Design the plate that joins the vertical slide of a glue dispenser to the crossbar with its four barrels. Other heads will be fitted to it later, so give it spare threads.

The datum is the middle of the slide's front face. There are M5 threads 25.5 mm to each side and 20.5 mm above and below, and two 6 mm dowels 25.5 mm to each side at mid-height. The crossbar's middle lies 124 mm lower. Its two M5 screws come from the front, 15.5 mm to each side, and its two 5 mm dowels are 25.5 mm to each side, all 114 mm below the datum.

Head and payload weigh 80 N and act 46 mm ahead of the plate's front. The crossbar must come back level after each removal. 200 a year.

The crossbar must return level, so dowels set its position and screws only clamp. That calls for accurate holes in one piece: 8 mm 6061-T6 plate, milled and anodised.

The plate is 80 mm wide where it meets the slide. From 70 mm below the datum it tapers to 42 mm at its lower end, 155 mm down, since only the crossbar's single row of screws and dowels has to be held there.

The load acts 46 + 4 = 50 mm ahead of the middle of the plate's thickness and bends it with 80 × 50 = 4,000 N mm. The weakest section is at the crossbar's holes, where about 40 mm of width remains: 4,000 / (40 × 8² / 6) = 9 N/mm².

The 6 mm holes slide on the slide's dowels, and the 5 mm holes grip those of the crossbar, so these stay in the plate. Further M5 and M4 threads above and below serve other heads.

The part in FreeCAD (millimetres):

```python
"""Z plate."""

import FreeCAD as App
import Part
from FreeCAD import Vector

SIDES = (-1, 1)
CLEAR = {3: 3.4, 4: 4.5, 5: 5.5, 6: 6.6, 8: 9}
PRESS, SLIP = -0.02, 0.02  # reamed dowel holes, under and over the pin
HEAD_T = 8
Z_PLATE = [(40, 70), (40, -70), (21, -155)]
Z_PLATE_SCREWS = (25.5, 20.5)
BAR_DROP = 124
BAR_SCREWS = (15.5, 10)
BAR_PINS = [(s * Z_PLATE_SCREWS[0], BAR_SCREWS[1]) for s in SIDES]


def corners(a, b):
    return [(s * a, t * b) for s in SIDES for t in SIDES]


def mirrored(half):
    """A whole outline from its right half."""
    return half + [(-a, b) for a, b in reversed(half)]


def drill(d, depth, points):
    """Holes from their mouths."""
    return [Part.makeCylinder(d / 2, depth, Vector(*p), Vector(0, 0, -1)) for p in points]


def ream(d, depth, points):
    """Dowel holes with a lead-in."""
    profile = [(0, 0), (d / 2 + 0.3, 0), (d / 2, -0.3), (d / 2, -depth), (0, -depth)]
    wire = Part.makePolygon([Vector(r, 0, z) for r, z in profile + profile[:1]])
    hole = Part.Face(wire).revolve(Vector(0, 0, 0), Vector(0, 0, 1), 360)
    return [hole.translated(Vector(*p)) for p in points]


x, pitch = Z_PLATE_SCREWS
points = mirrored(Z_PLATE)
wire = Part.makePolygon([Vector(a, b, 0) for a, b in points + points[:1]])
plate = Part.Face(wire).extrude(Vector(0, 0, HEAD_T))
plate = plate.makeFillet(3, [e for e in plate.Edges if abs(e.CenterOfMass.z - HEAD_T / 2) < 0.01])

holes = drill(CLEAR[5], HEAD_T, [(*p, HEAD_T) for p in corners(x, pitch)])
holes += ream(6 + SLIP, HEAD_T, [(s * x, 0, HEAD_T) for s in SIDES])
holes += ream(5 + PRESS, HEAD_T, [(a, b - BAR_DROP, HEAD_T) for a, b in BAR_PINS])
holes += drill(5, HEAD_T, [(s * a, b, HEAD_T) for a, b in ((20.5, -36), (12.5, -69), (BAR_SCREWS[0], BAR_SCREWS[1] - BAR_DROP)) for s in SIDES])
holes += drill(4, HEAD_T, [(s * a, b, HEAD_T) for a, b in ((x, 2 * pitch), (x, 3 * pitch), (12.5, -150.5)) for s in SIDES])  # for other heads

result = plate.cut(holes)
Part.show(result)
```
